- The last turning piece of a robot arm: the gripper's stem is fixed to its front, the gear drives it from behind.
- Datum: front face, z = 0, z into the arm.
- Stem: foot 20.97 mm across, seated at z = 3.5; on a 15.5 mm circle, six M2 screws (first at 30 degrees) and a 2 mm dowel at 0.
- Lip seal for a 25 mm shaft, z = 3.5 to 5.3, in a fixed cap whose face is at z = 3.5.
- Bearing inner ring: 20 mm bore, z = 5.5 to 13.5.
- Drive disc at z = 13.5: centring spigot 4.98 mm, 2.7 long; six M2 screws on 9 mm. It also keeps the bearing's ring.
- Load: 3 kg held 102 mm in front of the face, in any direction; torque 4.8 N m peak.
- Splash water at the front. 200 a year.

The piece is light and round, so it is turned from 6061-T6. Bare aluminium would wear under the lip seal, so it is hard anodised before the paint. Only the seal track and the 46 mm disc get the hard coat, and only the disc's front and rim the paint; the bearing seat, the back, the recess and all holes are masked. A coat of 0.05 mm would add about 0.05 mm to the seat's diameter, far too tight a press, and take as much off the recess and the spigot's hole, so that neither stem nor drive disc would enter.

From the front there is a 46 mm disc, 3 mm thick, then the 25 mm seal track, then the bearing seat of 20.02 mm, a light press. The disc runs 0.5 mm in front of the cap and shields the seal from splashes. The back is flush with the bearing's ring, so the drive disc lies solid on the flange and its rim keeps the ring.

A 21 mm recess, 3.5 mm deep, centres the stem. The payload's 3.1 N m there pulls the most loaded screw with about 4 x 3.1 / (6 x 0.0155) = 133 N, little for an M2.

The holes drilled from both ends overlap a little in depth, but their circles keep more than 1 mm of metal between them. A reamed 5 mm hole takes the drive disc's spigot.

The part in build123d (millimetres):

```python
"""Tool flange. Here z runs out of the arm: the front face lies at z = 80, the back at z = 66.5."""

import math
from collections import namedtuple
from build123d import *

PITCH = {2: 0.4, 2.5: 0.45, 3: 0.5, 4: 0.7, 5: 0.8, 6: 1, 8: 1.25, 12: 1.5, 20: 1.5}  # ISO 261; M12 and M20 fine, for glands and plugs
GRIP = 0.02  # off the hole for a pin that is driven in, and on the seat of a crossed roller bearing
LEAD_IN = -0.4  # in an outline a negative corner is a chamfer, a positive one a radius
ARC = "arc"  # in an outline: a point on the arc between its neighbours
UP, DOWN = (0, 0, 1), (0, 0, -1)
HANGING = (Align.CENTER, Align.CENTER, Align.MAX)
Holes = namedtuple("Holes", "kind size points out depth through sink pitch", defaults=[None])  # points on the face, out of which "out" points


def tapped(size, points, out, depth, through=False, pitch=None):
    return Holes("tap", size, points, out, depth, through, None, pitch or PITCH[size])


def reamed(d, points, out, depth, through=False):
    return Holes("ream", d, points, out, depth, through, None)


def polar(r, angle, centre=(0, 0)):
    return centre[0] + r * math.cos(math.radians(angle)), centre[1] + r * math.sin(math.radians(angle))


def bolt_circle(pcd, count, start=0.0, centre=(0, 0)):
    return [polar(pcd / 2, start + 360 * k / count, centre) for k in range(count)]


def at(points, z):
    return [(x, y, z) for x, y in points]


Gear = namedtuple("Gear", "od width pcd screws screw drop pitch_d boss boss_t bore boss_pcd boss_screws boss_screw hub hub_l shaft")
GEAR_8 = Gear(30, 4, 25.5, 6, 2, 15, 20.3, 13.5, 2.2, 5, 9, 6, 2, 8.3, 3.1, 3)
ROLLERS_20 = (20, 36, 8)
SEAL_25 = (25, 30, 1.8)
J6_BEARING_S = 66.5
TOOL_D, TOOL_T, TOOL_FACE = 46, 3, 80
STEM_FLANGE, STEM_SINK, STEM_SCREWS, STEM_DOWEL = (21, 2), 3.5, bolt_circle(15.5, 6, 30), bolt_circle(15.5, 1)
CLAMP_SPIGOT = (5, 2.7)  # centres the drive disc in the flange: diameter of the hole, length of the spigot


def outline(points):
    """A flat face from its corners; a third number rounds a corner or, if negative, chamfers it."""
    spots, edges, ends = [Vector(p[0], p[1]) for p in points], [], []
    for k, p in enumerate(points):
        last, here, coming, size = spots[k - 1], spots[k], spots[(k + 1) % len(spots)], p[2] if len(p) > 2 else 0
        if size == ARC:
            ends.append((last, here, coming))
            continue
        a, b = (last - here).normalized(), (coming - here).normalized()
        half = math.radians(a.get_angle(b)) / 2
        back = size / math.tan(half) if size > 0 else -size
        ends.append((here + a * back, here + (a + b).normalized() * (size / math.sin(half) - size) if size > 0 else None, here + b * back))
    for (start, middle, end), (onward, _, _) in zip(ends, ends[1:] + ends[:1]):
        if middle is not None:
            edges.append(Edge.make_three_point_arc(start, middle, end))
        elif (end - start).length > 1e-6:
            edges.append(Edge.make_line(start, end))
        if (onward - end).length > 1e-6:
            edges.append(Edge.make_line(end, onward))
    face = Face(Wire(edges))
    return face if face.normal_at().Z > 0 else -face


def turn(section, mode=Mode.ADD, plane=Plane.XY):
    """Revolves a section of (diameter, z) corners about the plane's z."""
    half = Plane.XZ * outline([(p[0] / 2, *p[1:]) for p in section])
    revolve(plane * half, Axis(plane.origin, plane.z_dir), mode=mode)


def drill(*groups):
    """Threads are drawn at their major diameter. Under a blind thread or reamed hole the drill has gone deeper."""
    for h in groups:
        with Locations(*[Plane(p, z_dir=h.out) for p in h.points]):
            Cylinder(h.size / 2, h.depth, align=HANGING, mode=Mode.SUBTRACT)
            if h.kind == "tap" and not h.through:
                Cylinder((h.size - h.pitch) / 2, h.depth + 1.6 * h.pitch, align=HANGING, mode=Mode.SUBTRACT)
            if h.kind == "ream" and not h.through:
                Cylinder(h.size / 2 - 0.1, h.depth + 0.55, align=HANGING, mode=Mode.SUBTRACT)
            if h.sink and h.sink[1]:
                Cylinder(h.sink[0] / 2, h.sink[1], align=HANGING, mode=Mode.SUBTRACT)
            elif h.sink:
                Cone(h.size / 2, h.sink[0] / 2, (h.sink[0] - h.size) / 2, align=HANGING, mode=Mode.SUBTRACT)


def turned_piece(section, *holes):
    with BuildPart() as piece:
        turn(section)
        drill(*holes)
    return piece.part


def boss_bolts(gear):
    return bolt_circle(gear.boss_pcd, gear.boss_screws)


J6_BEARING_END = J6_BEARING_S + ROLLERS_20[2]
TOOL_BACK = J6_BEARING_S  # flush with the pressed inner ring: the drive disc lies solid on the flange, and its rim keeps the ring
TOOL_FLANGE = [(0, TOOL_BACK), (ROLLERS_20[0] + GRIP, TOOL_BACK, LEAD_IN), (ROLLERS_20[0] + GRIP, J6_BEARING_END), (SEAL_25[0], J6_BEARING_END, -0.3), (SEAL_25[0], TOOL_FACE - TOOL_T),
               (TOOL_D, TOOL_FACE - TOOL_T, LEAD_IN), (TOOL_D, TOOL_FACE, 1), (STEM_FLANGE[0], TOOL_FACE, LEAD_IN), (STEM_FLANGE[0], TOOL_FACE - STEM_SINK), (0, TOOL_FACE - STEM_SINK)]
TOOL_FLANGE_HOLES = [tapped(2, at(boss_bolts(GEAR_8), TOOL_BACK), DOWN, 5), tapped(2, at(STEM_SCREWS, TOOL_FACE - STEM_SINK), UP, 4.8),
                     reamed(2 - GRIP, at(STEM_DOWEL, TOOL_FACE - STEM_SINK), UP, 4.5), reamed(CLAMP_SPIGOT[0], [(0, 0, TOOL_BACK)], DOWN, CLAMP_SPIGOT[1] + 0.3)]

result = turned_piece(TOOL_FLANGE, *TOOL_FLANGE_HOLES)
```
